A replaceable 30 A fuse link hangs inside a gas-producing tube of 13 mm bore. At its upper end, two thin wires have to be joined to a thick flexible tail, and a paper sheath has to be held. One part does both.

- Below: a silver and a nichrome wire, each 0.6 mm thick, side by side with centres 0.7 mm apart.
- Above: a bare stranded copper tail, 3.6 mm thick, on the same axis.
- Around: a paper sheath of 9 mm bore, 70 mm long. It must stay on this end when the wires melt, while the lower end is drawn out of it.
- Pull: up to 60 N from tail to nichrome wire.
- Current: 30 A steady, and a fault of up to 6.3 kA until the link clears.
- The joints must be made cold, so that the silver isn't annealed or alloyed.
- New cutouts take 30,000 a year.

Crimping joins all three conductors without heat, so the part is two barrels back to back with a collar between them. ETP copper suits it: it conducts well and is soft enough to close tightly on a wire.

The lower barrel is 3 mm across, with two 0.6 mm holes, 10 mm deep. Over that length a pull of 60 N on the nichrome needs a grip of only 60 / (3.14 x 0.6 x 10) = 3.2 MPa. The upper barrel is 5.7 mm across and holds 10 mm of the tail in a 3.6 mm hole, with a wall of about 1 mm.

The collar isn't crimped, so it stays round. At 8.8 mm it leaves 0.1 mm all round in the sheath for glue, and its 6 mm length gives 166 mm² of bond. The sheath therefore stays here when the wires part.

The blank is cold headed, with both barrels extruded; only the narrow hole for the wires is drilled. It is a single hole, 1.4 mm wide and 10 mm deep, and takes both wires, which measure 0.7 + 0.6 = 1.3 mm across. Two 0.6 mm holes would leave a web of only 0.1 mm between them, too thin to drill along, and no play for the wires. The crimp closes the copper round each wire. The part is shown as crimped, 26 mm long.

CAD program (CadQuery, mm):

```python
"""Upper ferrule."""

import cadquery as cq

element_d = 0.6
element_pitch = 0.7
barrel_l, collar_l, wire_barrel_d, tail_barrel_d, tail_d = 10, 6, 3, 5.7, 3.6
sheath_bore = 9
upper_ferrule_d = sheath_bore - 0.2

result = (
    cq.Workplane("XY")
    .circle(wire_barrel_d / 2)
    .extrude(barrel_l)
    .faces(">Z")
    .workplane()
    .circle(upper_ferrule_d / 2)
    .extrude(collar_l)
    .faces(">Z")
    .workplane()
    .circle(tail_barrel_d / 2)
    .extrude(barrel_l)
    .faces(">Z")
    .workplane()
    .hole(tail_d, barrel_l)
    .faces("<Z")
    .workplane()
    .rarray(element_pitch, 1, 2, 1)
    .hole(element_d, barrel_l)
)
```
